Inside the gas tank of a ring main unit, a shaft has to push a link down by 22 mm to close the breaker. I need the crank between the two.

Seen from the front, the shaft turns 40 degrees clockwise. Its seat is 22 mm thick and 20 mm long, from a shoulder in front to a circlip behind. The key, 6 × 6 × 18 mm with round ends, stands at the top while the breaker is open and 2.5 mm proud of the shaft. The link hangs straight down on the right of the shaft, on a 10 mm pin. It is 10 mm thick and 18 mm wide, and its middle plane lies 10 mm behind the shoulder. The seal housing begins 1 mm in front of the shoulder.

The shaft gives up to 50 N m. No access once the tank is closed; dry gas at 0.4 bar gauge. Plan for 2,000 a year.

With the arm swinging from 20 degrees above the horizontal to 20 below, a 32 mm radius gives 2 × 32 × sin 20° = 21.9 mm, and the link's upper end sways by only 1.9 mm. The keyway therefore lies 70 degrees from the arm.

The pin carries most at the ends of the swing, where the hanging link's lever is shortest: 50 N m / (32 mm × cos 20°) = 1.66 kN. A fork holds it on both sides of the link, so the arm is not twisted. The slot is 10.4 mm wide and leaves two cheeks of 4.8 mm: 1,660 / (2 × 4.8 × 10) = 17 MPa under the pin. Its floor is 16 mm from the shaft's axis; the hanging link then clears it by 0.9 mm when open.

The full 20 mm of thickness serves the key, which sees 50 N m / 11 mm / (12 × 2.5 mm) = 150 MPa. C45 takes that. The blank is laser-cut, the bores reamed, the keyway broached, the outline milled and the fork slotted; then it is zinc plated.

CAD program (FreeCAD, mm):

```python
"""Output crank. Keyed on the shaft in the gas tank; its fork lies along x.
z = 0 is its rear face, at the circlip; z points to the front, and the shaft's shoulder is at z = 20."""

import math
import FreeCAD as App
import Part
from FreeCAD import Vector


def polar(r, angle, origin=Vector(0, 0, 0)):
    return origin + Vector(r * math.cos(math.radians(angle)), r * math.sin(math.radians(angle)), 0)


def way(start, end):
    return math.degrees(math.atan2(end.y - start.y, end.x - start.x))


def slant(side, hypotenuse):
    return math.degrees(math.asin(side / hypotenuse))


KEYS = {3: (3, 1.8, 1.4), 4: (4, 2.5, 1.8), 6: (6, 3.5, 2.8), 8: (7, 4, 3.3)}  # DIN 6885 by width: height, depth in shaft, depth in hub
ROOT_R = 0.5  # in the corners of the hub's keyway
OUTPUT_T = 20
HUB_D = 22
OUTPUT_KEY = (HUB_D, 6)
PIVOT_D = 10
STROKE = 40
OUTPUT_R, OUTPUT_WAY = 32, STROKE / 2  # 22 of travel at up to 1660 N
OUTPUT_LINK_T = 10
FORK_W = OUTPUT_LINK_T + 0.4
FORK_FLOOR = 16


def arm(a, ra, b, rb, height):
    """Two circles (centre, radius), joined by their tangents."""
    along, side = way(a, b), 90 - slant(ra - rb, a.distanceToPoint(b))
    a0, a1 = polar(ra, along - side, a), polar(ra, along + side, a)
    b0, b1 = polar(rb, along - side, b), polar(rb, along + side, b)
    outline = Part.Wire([
        Part.LineSegment(a0, b0).toShape(),
        Part.Arc(b0, polar(rb, along, b), b1).toShape(),
        Part.LineSegment(b1, a1).toShape(),
        Part.Arc(a1, polar(-ra, along, a), a0).toShape(),
    ])
    return Part.Face(outline).extrude(Vector(0, 0, height))


def keyway(d, width, height):
    """In a hub of that bore, toward +x."""
    slot = Part.makeBox(d / 2 + KEYS[width][2], width, height, Vector(0, -width / 2, 0))
    return slot.makeFillet(ROOT_R, [e for e in slot.Edges if e.BoundBox.ZLength > height / 2])


def keyed_bore(d, width, height, angle=0):
    key = keyway(d, width, height).rotated(Vector(0, 0, 0), Vector(0, 0, 1), angle)
    return Part.makeCylinder(d / 2, height).fuse(key)


pivot = Vector(OUTPUT_R, 0, 0)
crank = arm(Vector(0, 0, 0), 19, pivot, 10, OUTPUT_T)
crank = crank.cut(keyed_bore(*OUTPUT_KEY, OUTPUT_T, 90 - OUTPUT_WAY))
crank = crank.cut(Part.makeCylinder(PIVOT_D / 2, OUTPUT_T, pivot))
fork = Part.makeBox(2 * OUTPUT_R - FORK_FLOOR, 40, FORK_W, Vector(FORK_FLOOR, -20, (OUTPUT_T - FORK_W) / 2))
crank = crank.cut(fork)

result = crank.removeSplitter()
Part.show(result)
```
